- Carries eight electrical units in the base of a warehouse robot. No fan; the air reaches 40 °C, and the units shed heat through their feet.
- It lies on a flat, painted steel floor with M5 threads at (0, 0), (0, 140) and (223, 72) mm. All places count from the first.
- Free floor: x -99 to 250, y -26 to 167. Two lips, 116 above it, leave an opening of y -11 to 152, through which the tray goes in and out.
- Each unit has two ears, 3.5 thick, for M4 screws:
  - lift driver (29 and 221, 122)
  - converter (114 and 216, 19)
  - bus block (25 and 81, 19)
  - contactors (-80 and -18, 122) and (-80 and -18, 70)
  - fuse holder (-80 and -18, 17)
  - terminal block (5, 19 and 121)
  - hold-up module (49 and 191, 69)
- 300 a year.

The tray is a heat path first and a bracket second. Aluminium 6061 spreads the driver's heat over the whole plate and into the steel floor below. It stays bare, because a coat of paint would lie in that path. The floor has such a coat: at 0.1 mm thick it costs about 0.01 K for each watt, over the whole plate.

The blank is laser-cut to 326 x 159 mm, which holds every ear and leaves 2 mm on each side to lift it out between the lips. With no bends it lies flat.

The thickness, 4.76 mm, follows from the screws. An M4 x 8 passes a 3.5 mm ear and enters the plate by 4.5 mm, over six turns. It stops 0.26 mm short of the underside, but a screw of this length may be 0.29 mm too long, and its tip could then hold the tray off the floor. Each head therefore needs a 0.8 mm washer: the screw then enters by 3.7 mm, over five turns, and stops 1.06 mm short. The sixteen threads are cut straight into the plate, and no nuts have to be reached from below.

Three 5.5 mm holes take the screws to the floor. Three points are enough for a plate that rests on its whole face.

The model, in CadQuery:

```python
"""Tray. The first floor thread, from which the brief counts, is at (-325, -222) here; the underside is z = 0."""

import cadquery as cq

T5 = 4.76
CLEAR = {3: 3.4, 4: 4.5, 5: 5.5, 6: 6.6, 8: 9, 10: 11}  # ISO 273 medium holes
TRAY_US, TRAY_YS = (-418, -92), (-231, -72)
TRAY_SCREWS = [(-325, -222), (-325, -82), (-102, -150)]
EAR = 12
UNITS = {"Lift driver": (180, 50, 62, 5), "Travel driver": (150, 50, 80, 6), "Extract driver": (110, 70, 32, 0),
         "Converter": (90, 44, 50, 4), "Contactor": (50, 44, 58, 0), "Fuse holder": (50, 30, 40, 0),
         "Bus block": (44, 44, 40, 0), "Terminal block": (90, 26, 36, 0), "Motion controller": (120, 90, 55, 0), "Safety controller": (100, 45, 70, 0),
         "Wireless client": (150, 60, 45, 0), "Hold-up module": (130, 44, 50, 0), "Branch fuses": (70, 44, 78, 0)}
TRAY_UNITS = [("Lift driver", -200, -100), ("Converter", -160, -203), ("Bus block", -272, -203),
              ("Contactor", -374, -100), ("Contactor", -374, -152), ("Fuse holder", -374, -205), ("Terminal block", -320, -152, True), ("Hold-up module", -205, -153)]


def about(size, middle=0):
    return middle - size / 2, middle + size / 2


def ears(unit, x, y, upright=False):
    """The two screw holes of an electrical unit that stands at (x, y)."""
    return [(x, y + e) if upright else (x + e, y) for e in about(UNITS[unit][0] + EAR)]


tray = (
    cq.Workplane("XY")
    .center(sum(TRAY_US) / 2, sum(TRAY_YS) / 2)
    .rect(TRAY_US[1] - TRAY_US[0], TRAY_YS[1] - TRAY_YS[0])
    .extrude(T5)
    .edges("|Z")
    .fillet(5)
    .faces(">Z")
    .workplane(origin=(0, 0, 0))
    .pushPoints(TRAY_SCREWS)
    .hole(CLEAR[5])
    .faces(">Z")
    .workplane(origin=(0, 0, 0))
    .pushPoints([p for unit in TRAY_UNITS for p in ears(*unit)])
    .hole(4)
)

result = tray
```
